A lid is needed for the electronics and belt in a robot's thigh, against dust, fingers and knocks from racks. The thigh's flat top face is 64 mm wide with an opening 50 mm wide at the screws and up to 59 mm between them, and with distances taken from the motor's axis toward the knee it has pairs of M2.5 threads at 41, 67 and 149 mm, 27.8 mm either side of the middle; a fixed cover over the knee ends at 156.3 mm, where its edge curves back from the level of the top face upward, at a radius of 7 mm. A round motor cap, 76 mm in diameter and 6 mm high, sits on the same face around the motor's axis, and two of its M2.5 screws, at 34 mm radius and 26° either side of the line to the knee, fall over the opening, so this lid must hold them. Yearly need: 200.

Two of the motor cap's screws have nothing under them but the opening. The lid therefore reaches under the cap with two lugs, 8 mm wide and 5 mm deep, which sink into the opening and carry those threads. The lid goes on first, and the cap then covers the lugs.

It is milled from 6061, which takes knocks and threads. The main part is a hollow box 12 mm high with a 2 mm roof, as wide as the thigh, and it ends 0.3 mm short of the knee's cover. Toward the motor it steps down to a neck 5 mm high, 1 mm below the cap's top, with an arc that leaves 0.2 mm round the cap.

Six counterbored M2.5 screws hold it on the housing. The outer edges of the box have a 1.5 mm chamfer. A shallow channel runs from the hollow along the neck's underside, and a narrow groove crosses the neck.

The channel starts inside the box, so that the 4 mm end wall at the knee stays whole and only the 0.3 mm slit is left. A channel along the whole underside would break through that wall in a mouth 24 mm wide and 3 mm high, and because the knee's cover curves away there, a gap of up to 0.9 mm would let dust in.

The part in FreeCAD (millimetres):

```python
"""Thigh lid. x runs from the knee's axis toward the motor's, which is at 205; the thigh's top face is at z = 58."""

import math
import FreeCAD as App
import Part
from FreeCAD import Vector

KNEE_MOTOR = 205
CASE_TOP = 58
BOX_W = 64
BOX_X = 49
RING_D = 76
LID_TOP = 70
MOTOR_CAP_TOP = 64
CLEAR = {2.5: 2.9, 3: 3.4, 4: 4.5, 5: 5.5, 6: 6.6, 8: 9}
COUNTERBORE = {2.5: 5.3, 3: 6.2, 4: 7.6, 5: 9.5}


def polar(r, angle, x=0, y=0):
    return (x + r * math.cos(math.radians(angle)), y + r * math.sin(math.radians(angle)))


def grid(xs, ys):
    return [(x, y) for x in xs for y in ys]


LID_SCREWS, NECK_SCREWS = grid((56, 138), (-27.8, 27.8)), grid([164], (-27.8, 27.8))
LUG_SCREWS = [polar(34, a, KNEE_MOTOR) for a in (-154, 154)]


def block(x0, x1, y0, y1, z0, z1, r=0):
    """A box; r rounds its upright edges."""
    box = Part.makeBox(x1 - x0, y1 - y0, z1 - z0, Vector(x0, y0, z0))
    if r:
        upright = [e for e in box.Edges if abs(e.CenterOfMass.z - (z0 + z1) / 2) < 1e-4]
        box = box.makeFillet(r, upright)
    return box


def drilled(places, d, z0, z1):
    return [Part.makeCylinder(d / 2, z1 - z0, Vector(x, y, z0)) for x, y in places]


def counterbored(places, m, mouth, seat, end):
    return drilled(places, COUNTERBORE[m], seat, mouth) + drilled(places, CLEAR[m], end, seat)


def bevel(shape, z, size):
    """Chamfers the rim of the face at that height."""
    return shape.makeChamfer(size, [e for e in shape.Edges if abs(e.CenterOfMass.z - z) < 1e-4])


lid = block(BOX_X, 146, -BOX_W / 2, BOX_W / 2, CASE_TOP, LID_TOP, 5)
lid = bevel(lid, LID_TOP, 1.5)

neck = block(130, 182, -BOX_W / 2, BOX_W / 2, CASE_TOP, MOTOR_CAP_TOP - 1)
ring = Part.makeCylinder((RING_D + 0.4) / 2, 20, Vector(KNEE_MOTOR, 0, CASE_TOP - 5))
lid = lid.fuse(neck.cut(ring)).removeSplitter()

lid = lid.cut(block(53, 142, -23, 23, CASE_TOP, LID_TOP - 2, 6.5))
lid = lid.cut(block(60, 190, -12, 12, CASE_TOP, CASE_TOP + 3))  # starts in the hollow: the end wall at the knee keeps dust out
lid = lid.cut(block(152, 155.5, -40, 40, MOTOR_CAP_TOP - 1.6, LID_TOP))

for way in (-1, 1):
    lid = lid.fuse(block(158, 178, way * 16 - 4, way * 16 + 4, CASE_TOP - 5, CASE_TOP, 2))  # lugs under the motor cap
lid = lid.removeSplitter()

holes = drilled(LUG_SCREWS, 2.5, CASE_TOP - 5, CASE_TOP)
holes += counterbored(NECK_SCREWS, 2.5, LID_TOP, CASE_TOP + 2.5, CASE_TOP)
holes += counterbored(LID_SCREWS, 2.5, LID_TOP, CASE_TOP + 7, CASE_TOP)
for hole in holes:
    lid = lid.cut(hole)

result = lid.removeSplitter()
Part.show(result)
```
